An open-cab toy truck at 1:14 carries a painted roof on its tube cage. Datum: midway between the two rear screw seats; x forward, y sideways, z up.

- Seats: posts about 4.2 mm across with 1.6 mm pilot holes, at (0, ±27.5, 0) and (39.5, ±27.5, -2). The screws are 2 x 5 mm with pan heads.
- Cage bars below must stay clear. Their highest points are z = -0.7 at (0, ±14), z = -2.4 at (37, ±14) and z = -5.7 at (48, 0). So must the cage's side sockets, 4 mm wide and centred on y = ±32: they rise to z = -0.15 at x = 0 and to z = -2.15 at x = 39.5.
- Look: thin like a real truck's sheet, with vents. 1 mm here reads as 14 mm.
- The truck lands on it in falls from 0.7 m.
- Children handle it, so edges and corners must not cut.
- Outdoor use, wet. 60,000 a year.

Only sheet looks thin enough: 0.4 mm reads as under 6 mm. Aluminium 5052-H32 resists water, takes paint and still forms shallow shapes. At 60,000 a year a set of dies is justified: blank, form, then pierce the 2.2 mm holes, so that forming cannot shift them.

Flat 0.4 mm sheet would drum and dent. A middle field, 36 mm wide, is raised by 0.8 to 0.9 mm and stiffens it. Five vents are pressed up as closed beads, 8 x 3 mm and 0.45 mm high. Cut slots would add sharp edges.

Toward the front the middle dips, following the cage down to its peak. The panel ends there in a shallow point, 55 mm ahead of its rear edge. Corners are rounded to 1.5 mm. The edge is not folded, so it must be deburred before painting and checked for sharpness.

The part in CadQuery (millimetres):

```python
"""Roof panel, drawn in the truck's frame: the brief's datum lies at (-50.5, 0, 162.4)."""

import cadquery as cq

CLEAR_2 = 2.2

PANEL_T = 0.4
SIDE_NODES = {"roof rear": (-50.5, 32, 160), "roof front": (-11, 32, 158)}
JOINT_IN = 4.5
PANEL_CORNER = 1.5
ROOF_FORM = ((0, 18, 21, 24, 35), {
    -58: (162.4, 162.4, 162.4, 162.4, 162.4), -46: (162.4, 162.4, 162.4, 162.4, 162.4), -42: (163, 163, 162.2, 162.2, 162.2), -23: (162, 162, 161.1, 161.1, 161.1),
    -20: (160.9, 160.9, 160.9, 160.9, 160.9), -15: (160.4, 160.4, 160.4, 160.4, 160.4), -7: (158.8, 159.8, 160.1, 160.4, 160.4), 3: (156, 157.5, 158, 158.5, 159)})
ROOF_OUTLINE = [(-54.5, 33), (-7, 33), (0.5, 0)]
LOUVRES, LOUVRE_X, LOUVRE_PITCH, LOUVRE_L, LOUVRE_W, LOUVRE_H = 5, -29, 7, 8, 3, 0.45


def both_sides(half):
    """An outline from its half at +y."""
    return [*half, *[(x, -y) for x, y in half[::-1] if y]]


def form_height(form, x, y):
    """A pressed panel's underside at (x, y)."""
    def between(stations, values, at):
        k = max(i for i in range(len(stations) - 1) if stations[i] <= at)
        return values[k] + (values[k + 1] - values[k]) * (at - stations[k]) / (stations[k + 1] - stations[k])
    across, rows = form
    return between(list(rows), [between(across, row, abs(y)) for row in rows.values()], x)


def panel_seats(names):
    """Where a panel's four screws bear on the cage."""
    return [(SIDE_NODES[name][0], way * (SIDE_NODES[name][1] - JOINT_IN)) for name in names for way in (1, -1)]


ROOF_SEATS = panel_seats(("roof rear", "roof front"))


def form_block(form, low, high):
    """A solid between two copies of a panel's form."""
    across, rows = form

    def line(x, row, lift):
        half = list(zip(across, row))
        return [(x, y, z + lift) for y, z in [*[(-y, z) for y, z in half[:0:-1]], *half]]

    wires = [cq.Wire.makePolygon([cq.Vector(*p) for p in line(x, row, low) + line(x, row, high)[::-1]], close=True)
             for x, row in rows.items()]
    return cq.Workplane(obj=cq.Solid.makeLoft(wires, True))


def louvres(lift):
    """The five beads pressed up from the roof: their undersides, or with the sheet's thickness as lift, their tops."""
    slope = (form_height(ROOF_FORM, LOUVRE_X + 1, 0) - form_height(ROOF_FORM, LOUVRE_X - 1, 0)) / 2
    roof = cq.Plane(origin=(LOUVRE_X, 0, form_height(ROOF_FORM, LOUVRE_X, 0) + lift), xDir=(1, 0, slope), normal=(-slope, 0, 1))
    widen = 0.5 * lift
    return (
        cq.Workplane(roof)
        .workplane(offset=-0.1)
        .pushPoints([(0, LOUVRE_PITCH * (k - LOUVRES // 2)) for k in range(LOUVRES)])
        .slot2D(LOUVRE_L + widen, LOUVRE_W + widen)
        .extrude(LOUVRE_H + 0.1, taper=60)
    )


def pressed_panel(form, half_outline, seats):
    blank = (
        cq.Workplane("XY", origin=(0, 0, 120))
        .polyline(both_sides(half_outline)).close()
        .extrude(50)
        .edges("|Z").fillet(PANEL_CORNER)
    )
    holes = cq.Workplane("XY", origin=(0, 0, 120)).pushPoints(seats).circle(CLEAR_2 / 2).extrude(50)
    return form_block(form, 0, PANEL_T).intersect(blank).cut(holes)


panel = (
    pressed_panel(ROOF_FORM, ROOF_OUTLINE, ROOF_SEATS)
    .union(louvres(PANEL_T))
    .cut(louvres(0))
)

result = panel
```
